Cover for the rear of a servomotor's feedback housing, taken off to set the resolver. All sizes in mm; heights from the housing's rim, x and y from the shaft's axis.

- Rim's outer corners per quadrant: (74.9, 37.6), (51.1, 51.1), (37.6, 74.9).
- Opening per quadrant: (71.7, 22.3), (60.3, 23.8), (60.3, 41.8), (48.3, 48.3), (43, 56), (32.5, 56), (32, 71.7).
- A foam gasket, 1.5 thick, with a 7.8 hole round each screw, lies on the rim and must end up at 1.0, however hard the screws are tightened.
- Four M4 × 16 screws at (62, -38) and each quarter turn need 6 of thread in the housing.
- The turning shaft end, 16 across, stands 7.6 above the rim.
- The lid must find its own place on the rim.
- Dust, splashes, knocks from tools. 6000 a year.

The gasket forgives an uneven face, so the lid can be used as it leaves the die: A380, tumbled, with no machining.

The shaft end decides the height. A raised cross, 13 high with a 3 mm wall, puts the ceiling 11 above the rim and clears the shaft by 3.4. The corners between its arms are only 9 high, and the screw heads sit there: 16 - 9 - 1 = 6 mm of thread.

Round each screw a 7.4 mm collar stands 1 mm proud. It meets the rim, so the gasket stops at 1.0 whatever the torque. Four tabs, 2 mm thick, reach 3 mm into the opening with 0.3 play and centre the lid. Where the lid would be solid over the rim's corners, 8 mm cores take out the thick metal.

The model, in CadQuery:

```python
"""Lid. z = 0 is its underside, 1 above the housing's rim once fitted; z points away from the housing."""

import math
import cadquery as cq

FRAME = 192
HALF = FRAME / 2
HOUSING_L = 43
GASKET_GAP = 1
STOCK = 0.5  # on the housing's machined faces; the lid has none
DRAFT_OUT = 0.8
DRAFT_IN = 1.3
DRAFT_LOW = 3
SMALL_R = 0.8
HOUSING_HALF, HOUSING_FLAT, HOUSING_VALLEY = 75.5, 38, 51.5
HOUSING_EDGE_R, HOUSING_VALLEY_R = 4, 8
HOUSING_WALL = 3.2
HOUSING_SCREW_AT = (69, 32)
NOTCH_R = 5.5
LID_SCREW_AT = (62, -38)
LID_HOLE = 5
LID_BOSS_R = 6
LID_CORE_D = 8
LID_COLLAR_D = 7.4
LID_H, LID_CROSS_H, LID_ARM_EDGE, LID_WALL = 9, 13, -24, 3  # the raised cross leaves the screws their corners
TAB_L, TAB_T, TAB_H, TAB_PLAY = 16, 2, 3, 0.3


def slope(height, angle):
    return height * math.tan(math.radians(angle))


def four(point):
    """A point, and its copies a quarter turn apart."""
    x, y = point[:2]
    return [(x, y, *point[2:]), (-y, x, *point[2:]), (-x, -y, *point[2:]), (y, -x, *point[2:])]


def all_round(corners):
    """The corners of one quadrant, repeated round the axis."""
    return [four(corner)[k] for k in range(4) for corner in corners]


def four_bodies(body):
    """A body, and its copies a quarter turn apart."""
    shape = body.val()
    return cq.Workplane().polarArray(0, 0, 360, 4).eachpoint(lambda loc: shape.moved(loc))


def outline(corners):
    """A closed figure through (x, y) or (x, y, corner radius), anticlockwise."""
    figure = cq.Face.makeFromWires(cq.Wire.makePolygon([cq.Vector(*c[:2]) for c in corners], close=True))
    for radius in {c[2] for c in corners if len(c) > 2}:
        spots = [c[:2] for c in corners if c[2:] == (radius,)]
        vertices = [v for v in figure.Vertices() if any(math.dist(v.toTuple()[:2], s) < 1e-4 for s in spots)]
        figure = figure.fillet2D(radius, vertices)
    return figure


def disc(radius):
    return cq.Face.makeFromWires(cq.Wire.makeCircle(radius, cq.Vector(0, 0, 0), cq.Vector(0, 0, 1)))


def drafted(figure, start, end, angle, edge=0):
    """A prism that narrows by its draft from z = start to z = end, where its edge may be rounded."""
    prism = cq.Workplane().add(figure).extrude(abs(end - start), taper=angle)
    if edge:
        prism = prism.edges(">Z").fillet(edge)
    if end < start:
        prism = prism.mirror("XY")
    return prism.translate((0, 0, start))


RIM_INSET = slope(HOUSING_L + STOCK, DRAFT_OUT)  # the housing narrows by this toward the lid


def housing_outline(inset):
    figure = outline(all_round([(HOUSING_HALF, HOUSING_FLAT, HOUSING_EDGE_R), (HOUSING_VALLEY, HOUSING_VALLEY, HOUSING_VALLEY_R), (HOUSING_FLAT, HOUSING_HALF, HOUSING_EDGE_R)]))
    return cq.Face.makeFromWires(figure.outerWire().offset2D(-inset, "arc")[0])


def housing_room():
    """The opening at the rim: inside the wall, and inside the bosses of both sets of screws."""
    flat, valley = HOUSING_HALF - RIM_INSET - HOUSING_WALL, HOUSING_VALLEY - HOUSING_WALL
    x, y = (v - NOTCH_R - HOUSING_WALL for v in HOUSING_SCREW_AT)
    u, v = (w - LID_BOSS_R for w in four(LID_SCREW_AT)[1])
    return outline(all_round([(flat, y - 1, 3), (x, y + 0.5, 7), (x, y + 18.5, 3), (valley, valley, 12), (u + 11, v, 3), (u + 0.5, v, 5.5), (u, flat, 2.5)]))


def lid_corner(grown):
    """The low corner between two arms of the lid's cross."""
    x, y = -LID_ARM_EDGE - grown, HOUSING_FLAT - grown
    return outline([(x, y, 5 + grown), (HALF, y), (HALF, HALF), (x, HALF)])


ceiling, flat = LID_CROSS_H - LID_WALL, HOUSING_HALF - RIM_INSET - HOUSING_WALL - TAB_PLAY
root, half = flat - TAB_T - 1, TAB_L / 2 + 0.5
tab_rib = outline([(root, -half, 1), (HOUSING_HALF, -half), (HOUSING_HALF, half), (root, half, 1)])
room = (
    drafted(housing_room(), 0, ceiling, DRAFT_LOW, 1)
    .cut(four_bodies(drafted(lid_corner(LID_WALL), ceiling, LID_H - LID_WALL, DRAFT_LOW, 1)))
    .cut(four_bodies(drafted(tab_rib, ceiling, 0, DRAFT_LOW)))
)
tab_half = TAB_L / 2 - 1
tab = outline([(flat - TAB_T, -tab_half, 0.8), (flat, -tab_half, 0.8), (flat, tab_half, 0.8), (flat - TAB_T, tab_half, 0.8)])
lid = (
    drafted(housing_outline(RIM_INSET), 0, LID_CROSS_H, DRAFT_IN, 1)
    .cut(room)
    .cut(four_bodies(drafted(lid_corner(0), LID_CROSS_H, LID_H, DRAFT_LOW, 1)))
    .union(four_bodies(drafted(tab, 0, -TAB_H - GASKET_GAP, DRAFT_LOW)))  # centres the lid in the housing
    .union(four_bodies(drafted(disc(LID_COLLAR_D / 2), 0, -GASKET_GAP, DRAFT_LOW).translate((*LID_SCREW_AT, 0))))
)
for end in (-GASKET_GAP, LID_H):
    hole = drafted(disc(LID_HOLE / 2), end, (LID_H - GASKET_GAP) / 2, DRAFT_LOW)
    lid = lid.cut(four_bodies(hole.translate((*LID_SCREW_AT, 0))))
core = drafted(disc(LID_CORE_D / 2), 0, ceiling, DRAFT_LOW, SMALL_R)
lid = lid.cut(four_bodies(core.translate((HOUSING_SCREW_AT[0] - 1.5, HOUSING_SCREW_AT[1], 0))))

result = lid
```
